Central frame of a folding quadcopter; 100,000 a year. Datum: craft centre, z from the ground.
- Stands on the lower shell at z 3.4; top edge at z 22.9. Four keys on the shell, 2.4 mm wide, stand in the ducts, and two 1.2 x 4 mm thread-forming screws come from below, 25 mm from the centre toward the front right and rear left pivots.
- Carries a 28.8 mm square flight board (underside z 20, holes at x ±11.9), an 8 mm square camera looking forward at z 14.5, and an 18 x 16 mm WiFi module giving off 0.9 W, with a 27 x 14 mm heat spreader on it, notched 3.6 mm wide and deep at each end round the board's bosses. The board's battery socket, 6.4 x 3.2 mm, hangs 8 mm below it, 12.3 mm behind the centre.
- Battery below: 28 x 20 x 8 mm from z 2.1, foam above it, door latch 8.2 mm wide at the tail. The door's hinge pins, 2.3 mm thick, lie under the side walls at z 3, 12.3 mm ahead of the centre.
- Four arms pivot on a 50 mm square. Each must be held open on the diagonal and folded 135° anticlockwise, against 1.15 mN m. Barrels are 8.1 mm across from z 6.7 to 13.5 and 6.8 mm above, with notches at z 19.9 to 23.1 whose floors lie 2.95 mm from the pivot. A stop lug on each, at z 4.9 to 7.8, reaches 6.4 mm inward from the pivot; with the arm open, its face lies 2.24 mm to one side of the diagonal.
- Each arm's four leads run inward to the board.
- Between the pivots, folded blades come within 16.5 mm of the centre at the sides and 16.8 mm at the nose.

The boards, the camera and the battery are all located here, so it is one ABS moulding with a deck at z 12.6: electronics above, battery below. The walls are 32 mm apart outside at the top edge, which clears the folded blades.

A duct runs from each corner toward its pivot and carries the leads. Its side stops the open arm and its slanted end stops the folded one.

Beside each duct lies a leaf spring 13.5 mm long and 3 mm high, tapering from 2.6 to 1.5 mm. Its nose is moulded 0.35 mm further in than the notch's floor, so it still presses after the play is taken up. The nose is bevelled underneath and slips over the barrel as the core is lowered.

Four vents high in the side walls let rotor wash cross the WiFi module. They open upward, like the electronics bay, and the battery bay opens downward, so only the lens bezel at the nose needs a slide.

CAD program (build123d, mm):

```python
"""Core. Built with its ducts along x and y."""

import functools
import math
from build123d import *

DRAFT = 0.6
WALL = 0.95  # ABS shells and core
DISC_R = 32.5
PIVOT = 25
PIVOT_R = PIVOT * math.sqrt(2)
CORNERS = {"front right": 45, "front left": 135, "rear left": 225, "rear right": 315}
RIM_Z = 22.9
FLOOR_Z = 3.4
FLAT_R = 28
HATCH = 14.5  # half the battery opening in the lower shell
HINGE_Y, HINGE_Z, HINGE_PIN_R = 12.3, 3, 1.15
DOOR_Z, DOOR_T = 1, 1.1
SLEEVE_R = 3.4
BARREL_Z1 = 13.5
LEAF_X, LEAF_Y, LEAF_Z, LEAF_ROOT, LEAF_TIP = -13.5, 3.5, 19.9, 2.6, 1.5  # detent spring: root, inner face, underside, thicknesses
DETENT_DEPTH, DETENT_PRELOAD, OPEN_FLANK, SHUT_FLANK = 0.35, 0.35, 45, 55  # the preload also takes up the play of barrel and core
NOSE_LEAD = 1.2  # height of the bevel under the detent's nose
CORE = 15.9  # half its width
DUCT, DUCT_END, DUCT_TIP = 2.4, 7.8, 4.4  # half width; the slanted end's distances from the pivot
STEP_Z, STEP, BLEND = 14.8, 0.12, 1.5  # the seam round its walls, and the blends at the ducts' roots
DECK_Z, DECK_T = 12.6, 0.9
VENT_YS, VENT_Z = (1.3, 6.5), 15.2
CORE_SCREW_X = -10.4
TIP_RELIEF = 0.25  # under the ducts' tips
WINDOW_W, WINDOW_Z = 9, 9.6
LENS_Z, LENS_R, BEZEL_R = 14.5, 2.4, 3.7
CAMERA, CAMERA_Y = 8, 14.7
BOARD_Z = 20
BOARD_HALF = 14.4
BOARD_HOLES = [(-11.9, 0), (11.9, 0)]
CELL, CELL_Y, CELL_PLAY = (28, 20, 8), -0.2, 0.3  # 802025 pouch with its tabs and protection board
SOCKET = (6.4, 3.2, 8)
SOCKET_Y = -12.3
CELL_Z = DOOR_Z + DOOR_T
WIFI = (18, 16, 0.8)
WIFI_Y = -1
WIFI_Z = DECK_Z + 1
LEAD_Z = 22.2
GRIP_H = 1.3
SCREW = 1.2
BOSS_R = 1.4
PILOT = 0.8  # share of a screw's diameter


def lean(height):
    """What the draft takes off over that height."""
    return height * math.tan(math.radians(DRAFT))


def corner(angle):
    """The frame of a fold pivot: x outward along the open arm, z from the ground."""
    return Rot(0, 0, angle) * Pos(PIVOT_R, 0, 0)


PIVOTS = [corner(angle) for angle in CORNERS.values()]
CORE_LEAN = lean(RIM_Z - FLOOR_Z)
CORE_SCREWS = [pivot * Pos(CORE_SCREW_X, 0, 0) for pivot in PIVOTS[::2]]


def turned(*profile):
    """A solid about z, from (radius, height) corners."""
    with BuildPart() as solid:
        with BuildSketch(Plane.XZ):
            Polygon(*profile, align=None)
        revolve(axis=Axis.Z)
    return solid.part


def post(radius, z0, z1):
    """A drafted round post or pin hole: that radius at z1, wider toward z0."""
    return turned((0, z0), (radius + lean(abs(z1 - z0)), z0), (radius, z1), (0, z1))


def pilot(screw_d, mouth, floor):
    """A drafted hole for a thread-forming screw, true to size in the middle of the thread."""
    return post(PILOT * screw_d / 2 - lean(abs(floor - mouth) - screw_d), mouth, floor)


def block(x0, x1, y0, y1, z0, z1, taper=0):
    """A box with those sides at z0, which narrows toward z1 by the taper."""
    with BuildPart() as solid:
        with BuildSketch(Plane.XY.offset(z0)):
            with Locations(((x0 + x1) / 2, (y0 + y1) / 2)):
                Rectangle(abs(x1 - x0), abs(y1 - y0))
        extrude(amount=z1 - z0, taper=taper)
    return solid.part


def core_plan(half, duct, end, tip, blend=0):
    """A square with a duct toward each pivot. A duct's end slants like the folded arm that rests on it."""
    root = half * math.sqrt(2) - duct
    corners = [(root, -duct), (PIVOT_R - tip, -duct), (PIVOT_R - tip, duct - end + tip), (PIVOT_R - end, duct), (root, duct)]
    with BuildSketch() as plan:
        Polygon(*[Vector(*p).rotate(Axis.Z, angle) for angle in CORNERS.values() for p in corners], align=None)
        if blend:
            fillet(plan.vertices().sort_by_distance((0, 0, 0))[:8], blend)
    return plan.sketch


def core_prism(z0, z1, *plan):
    """The plan at z0, drafted toward z1."""
    with BuildPart() as solid:
        extrude(Pos(0, 0, z0) * core_plan(*plan), amount=abs(z1 - z0), dir=(0, 0, z1 - z0))
        draft(solid.faces().filter_by(Axis.Z, reverse=True), Plane((0, 0, z0), z_dir=(0, 0, z1 - z0)), DRAFT)
    return solid.part


def electronics_bay():
    return core_prism(RIM_Z, DECK_Z, CORE - WALL, DUCT - WALL, DUCT_END + 0.4, DUCT_TIP + 1.9)


DECK_WINDOWS = [(-CAMERA / 2 - 0.1, CAMERA / 2 + 0.1, CAMERA_Y - 5, CAMERA_Y + 0.01),
                (-SOCKET[0] / 2 - 0.3, SOCKET[0] / 2 + 0.3, -CAMERA_Y, SOCKET_Y + SOCKET[1] / 2 + 0.3)]
VENTS = [(angle, *sorted(side * y for y in VENT_YS)) for angle in (0, 180) for side in (-1, 1)]
NOTCH_R = SLEEVE_R - lean(RIM_Z - BARREL_Z1) - DETENT_DEPTH


def detent_vee(radius, high):
    """The nose and its notch, on the pivot's y axis. Friction draws the nose in as the arm is folded, so the flank that holds it open is the flatter."""
    run = lambda flank: 0.1 + high / math.tan(math.radians(flank))
    return [(-run(SHUT_FLANK), radius + high), (-0.1, radius), (0.1, radius), (run(OPEN_FLANK), radius + high)]


def detent_leaf():
    """A tapered spring beside the duct, in the pivot's frame. Its nose is moulded further in than it sits, and bevelled to slip over the barrel."""
    nose, back, wall = NOTCH_R - DETENT_PRELOAD, LEAF_Y + LEAF_ROOT, CORE * math.sqrt(2) - PIVOT_R - 0.3
    vee = detent_vee(nose, LEAF_Y - nose)
    with BuildPart() as leaf:
        with BuildSketch(Plane.XY.offset(LEAF_Z)) as plan:
            Polygon((wall - back, back), (wall - 2, 2), (LEAF_X, 2), (LEAF_X, LEAF_Y), *vee, (vee[-1][0], LEAF_Y + LEAF_TIP), (LEAF_X, back), align=None)
            fillet(plan.vertices().sort_by_distance((LEAF_X, LEAF_Y, 0))[0], 0.8)
        extrude(amount=RIM_Z - LEAF_Z)
        with BuildSketch(Plane.YZ):
            Polygon((nose, LEAF_Z), (LEAF_Y, LEAF_Z), (nose, LEAF_Z + NOSE_LEAD), align=None)
        extrude(amount=vee[-1][0], both=True, mode=Mode.SUBTRACT)
    return leaf.part


@functools.cache
def core_body():
    """The core as it stands in the craft."""
    under = DECK_Z - DECK_T
    with BuildPart() as core:
        add(core_prism(RIM_Z, FLOOR_Z, CORE, DUCT, DUCT_END, DUCT_TIP, BLEND))
        # Above the seam the walls stand a little proud, and the ducts reach on over the barrels' shoulders
        add(core_prism(RIM_Z, STEP_Z, CORE + STEP, DUCT + STEP, DUCT_END, SLEEVE_R + 0.2, BLEND))
        # The ducts' tips clear the lower shell's floor where it starts to rise
        add(turned((FLAT_R - 0.5, FLOOR_Z), (DISC_R, FLOOR_Z), (DISC_R, FLOOR_Z + TIP_RELIEF), (FLAT_R, FLOOR_Z + TIP_RELIEF)), mode=Mode.SUBTRACT)
        # Electronics bay over the deck and battery bay under it; windows in the deck for the camera and the battery socket
        add(electronics_bay(), mode=Mode.SUBTRACT)
        add(core_prism(FLOOR_Z, under, CORE - CORE_LEAN - 0.9, DUCT - 1.1, DUCT_END + 0.45, DUCT_TIP + 2.3), mode=Mode.SUBTRACT)
        for window in DECK_WINDOWS:
            add(block(*window, under - 0.1, DECK_Z + 0.1), mode=Mode.SUBTRACT)
        # Vents high in the side walls, through which the rotors' wash crosses the WiFi module's heat spreader
        for angle, y0, y1 in VENTS:
            add(block(CORE - 2, CORE + 1, y0, y1, VENT_Z, RIM_Z + 1, -DRAFT), rotation=(0, 0, angle), mode=Mode.SUBTRACT)
        # Bosses for the two screws from the belly
        with Locations(*CORE_SCREWS):
            add(post(BOSS_R, under + 0.1, FLOOR_Z))
            add(pilot(SCREW, FLOOR_Z, under - 0.6), mode=Mode.SUBTRACT)
        # Detent springs, and across each duct a rib that braces the spring's root and carries the leads' sleeve
        with Locations(*PIVOTS):
            add(detent_leaf())
            add(block(LEAF_X - 1.1, LEAF_X, 0.5 - DUCT, DUCT - 0.5, DECK_Z - 0.1, LEAD_Z - GRIP_H / 2, DRAFT))
        # Bosses and rests for the flight board, guides for the camera and ribs under the WiFi module
        for x, y in BOARD_HOLES:
            add(block(x, math.copysign(CORE - 0.6, x), y - 0.55, y + 0.55, DECK_Z - 0.1, BOARD_Z - 1, DRAFT))
            with Locations((x, y)):
                add(post(BOSS_R, DECK_Z - 0.1, BOARD_Z))
                add(pilot(SCREW, BOARD_Z, DECK_Z + 1), mode=Mode.SUBTRACT)
        for side in (-1, 1):
            ribs = side * (CAMERA / 2 + 0.1), side * (CAMERA / 2 + 1.2)
            add(block(*ribs, CAMERA_Y - 3.2, CORE - 0.6, DECK_Z - 0.1, BOARD_Z - 1.5, DRAFT))
            for end in (-1, 1):
                add(block(*ribs, end * (BOARD_HALF - 0.9), end * (CORE - 0.6), DECK_Z - 0.1, BOARD_Z, DRAFT))
            add(block(1 - WIFI[0] / 2, WIFI[0] / 2 - 1, WIFI_Y + side * 5.5, WIFI_Y + side * 6.5, DECK_Z - 0.1, WIFI_Z, DRAFT))
        # Guides for the cell; the door shuts on the rear pair
        front, rear = (CELL_Y + side * (CELL[1] / 2 + CELL_PLAY) for side in (1, -1))
        for side in (-1, 1):
            add(block(side * 6, side * 7, front, CORE - 0.7, under + 0.1, HINGE_Z + 2.5, DRAFT))
            for reach, foot in ((CORE - 0.7, FLOOR_Z), (HATCH - 0.2, CELL_Z)):
                add(block(side * (CELL[0] / 2 - 2), side * reach, rear - 1.1, rear, under + 0.1, foot, DRAFT))
            # Notch over the door's pin
            add(block(side * HATCH, side * (CORE + 1), HINGE_Y - HINGE_PIN_R - 0.1, HINGE_Y + HINGE_PIN_R + 0.1, FLOOR_Z - 0.1, HINGE_Z + HINGE_PIN_R + 0.05), mode=Mode.SUBTRACT)
        # Window behind the latch
        add(block(-WINDOW_W / 2, WINDOW_W / 2, -CORE - 1, 1.4 - CORE, FLOOR_Z - 0.1, WINDOW_Z, DRAFT), mode=Mode.SUBTRACT)
        # Lens bezel
        with Locations(Plane((0, CORE, LENS_Z), z_dir=(0, 1, 0))):
            add(turned((0, -0.3), (BEZEL_R, -0.3), (BEZEL_R - 0.05, 0.3), (BEZEL_R - 0.35, 0.6), (0, 0.6)))
            add(turned((0, -1.3), (LENS_R + 0.15, -1.3), (LENS_R + 0.17, 0.1), (LENS_R + 0.55, 0.6), (0, 0.6)), mode=Mode.SUBTRACT)
    return core.part


with BuildPart() as core:
    add(core_body(), rotation=(0, 0, -45))

result = core.part
```
